A servo's output shaft needs a thin extension downward that runs in a lower bush, carries a loose gear and turns the angle sensor without play. Below the shaft's foot, the gear's 1.5 mm bore lies from 0.3 to 2.4 mm, the bush's 1.5 mm bore from 3.75 to 5.75 mm, and the sensor's hollow shaft from 6.05 to 9.05 mm, its 1.46 mm hole having a sprung flat 0.42 mm from centre; above the foot the shaft has a 1.455 mm seat, 3.2 mm deep, ending in a 1.35 mm hole. The bush pushes sideways with up to 36 N at stall, a wheel's teeth pass 1.03 mm from the axis between 2.8 and 3.5 mm, and 200,000 are needed yearly.

At the shaft's foot the bush's load bends the spindle with 36 × 4.75 = 171 N mm. The passing teeth leave little room for more diameter, and at 1.47 mm the stress is 550 MPa. Hardened 100Cr6 takes that and wears well in both bores, with 0.03 mm of play.

The same diameter runs from end to end: it is 0.015 mm tight in the shaft's seat and 0.01 mm tight in the sensor. The blank can therefore be cut from wire, pointed in a header and ground centreless.

The length is 12.0 mm. The upper chamfer stops on the step at the end of the seat, which sets the depth as it is pressed in.

A flat 0.45 mm from centre and 2.7 mm long is ground on the lower end. It pushes the sensor's sprung flat back by 0.03 mm, so there is no lost motion, and it ends just below the bush, which keeps a full round journal.

CAD program (CadQuery, mm):

```python
"""Output spindle. It carries the second gear, runs in the bush, and turns the potentiometer by the flat at its lower end.

Z runs up from that lower end, which lies 8.56 mm below the shaft's foot."""

import cadquery as cq

LEAD_IN = 0.3
BUSH_BORE = 1.5
RUNNING_PLAY = 0.03
SPINDLE_D, SPINDLE_L, SPINDLE_FLAT, SPINDLE_FLAT_L = BUSH_BORE - RUNNING_PLAY, 12.0, 0.45, 2.7

spindle = (
    cq.Workplane("XY")
    .circle(SPINDLE_D / 2)
    .extrude(SPINDLE_L)
    .edges("%CIRCLE")
    .chamfer(LEAD_IN)
)
flat = (
    cq.Workplane("XY")
    .box(1, SPINDLE_D, SPINDLE_FLAT_L, centered=(False, True, False))
    .translate((SPINDLE_FLAT, 0, 0))
)

result = spindle.cut(flat)
```
